A long thin shaft carries the last joint's drive through a robot's forearm, inside a tube of 18 bore that turns at its own speed.

Measured from the outer face of its driven gear:
- gear, bore 12: 0 to 16
- ball bearing 12 × 24 × 6: 16 to 22
- needle bearing without an inner ring, for a 14 shaft: 711 to 727
- second ball bearing, the same size: 935 to 941
- shim and bevel gear, bore 12: 941 to 956

A wall stands at −6, and the bevel pair's axes meet at 970; the mating shaft, 12 across, ends 12 short of that point. Gear and bevel gear each have a key 4 × 4 × 12 with square ends, centred at 7 and 949.5, and need holding endways by circlips.

Peak torque is 10.3 N m, at up to 3,000 rpm. A 50 to 1 reducer follows. All runs in grease. 1,000 a year.

Whirling is the danger. From the first bearing to the needles the span is 700. A 14 steel rod on two supports that far apart whirls at about 3,450 rpm, above the 3,000 needed. Without the needles the span would be 919 and the limit about 2,000.

The needles run directly on the shaft, so it is bought as hardened and ground 14 shafting. Only the ends are turned and the keyseats milled. In the tube's 18 bore it has 2 of air all round.

Both ends step down to 12.01, a tight fit in the bearings. The shoulders at 22 and 935 stop the bearings, and circlip grooves lie just outside gear and bevel gear. The keyseats are 16 long, as a cutter leaves round ends and the keys are square.

At peak the shaft twists by about 1.9°, which the reducer cuts to 0.04° at the joint. It is 963 long and ends 2 from the wall and 11 from the crossing.

CAD program (OpenSCAD, mm):

```openscad
// J6 inner shaft, along z. The outer face of its driven gear, from which the brief measures, lies at z = 46.

$fn = 192;

FOREARM = 1016;
TIGHT = 0.01;  // goes on a shaft under a bearing, and comes off the bore round it

// DIN 6885-1, for a shaft of 12
KEY_WIDTH = 4;
KEY_DEPTH = 2.5;

WHEEL_FACE = 46;  // the z of the J6 wheel's outer face
INNER_SHAFT = [42, 68, FOREARM - 35, FOREARM - 11];

// DIN 471, for a shaft of 12: groove, thickness
CIRCLIP_ROOT = 11.5;
CIRCLIP_THICKNESS = 1;

SEAT_D = 12;
SEAT_12 = (SEAT_D + TIGHT) / 2;
SMALL_KEY = 12;
SMALL_MITRE_FRONT = 14;
SMALL_MITRE_KEY = 20.5;
INNER_KEYS = [53, FOREARM - SMALL_MITRE_KEY];

ROD_D = 14;
CHAMFER = 0.5;

// The corners of a groove, as (radius, height)
function circlip_groove(z0) = [
    [SEAT_12, z0],
    [CIRCLIP_ROOT / 2, z0],
    [CIRCLIP_ROOT / 2, z0 + CIRCLIP_THICKNESS + 0.1],
    [SEAT_12, z0 + CIRCLIP_THICKNESS + 0.1]
];

// A pocket with round ends, from its floor up to the nominal diameter of the seat
module keyseat(z, length) {
    translate([SEAT_D / 2 - KEY_DEPTH, 0, z])
        rotate([0, 90, 0])
            linear_extrude(KEY_DEPTH)
                hull()
                    for (side = [-1, 1])
                        translate([side * (length - KEY_WIDTH) / 2, 0])
                            circle(d = KEY_WIDTH);
}

module rod() {
    rotate_extrude()
        polygon([
            [0, INNER_SHAFT[0]],
            [SEAT_12 - CHAMFER, INNER_SHAFT[0]],
            [SEAT_12, INNER_SHAFT[0] + CHAMFER],
            each circlip_groove(WHEEL_FACE - 1.1),
            [SEAT_12, INNER_SHAFT[1]],
            [ROD_D / 2, INNER_SHAFT[1]],
            [ROD_D / 2, INNER_SHAFT[2]],
            [SEAT_12, INNER_SHAFT[2]],
            each circlip_groove(FOREARM - SMALL_MITRE_FRONT),
            [SEAT_12, INNER_SHAFT[3] - CHAMFER],
            [SEAT_12 - CHAMFER, INNER_SHAFT[3]],
            [0, INNER_SHAFT[3]]
        ]);
}

difference() {
    rod();
    for (z = INNER_KEYS)
        keyseat(z, SMALL_KEY + KEY_WIDTH);
}
```
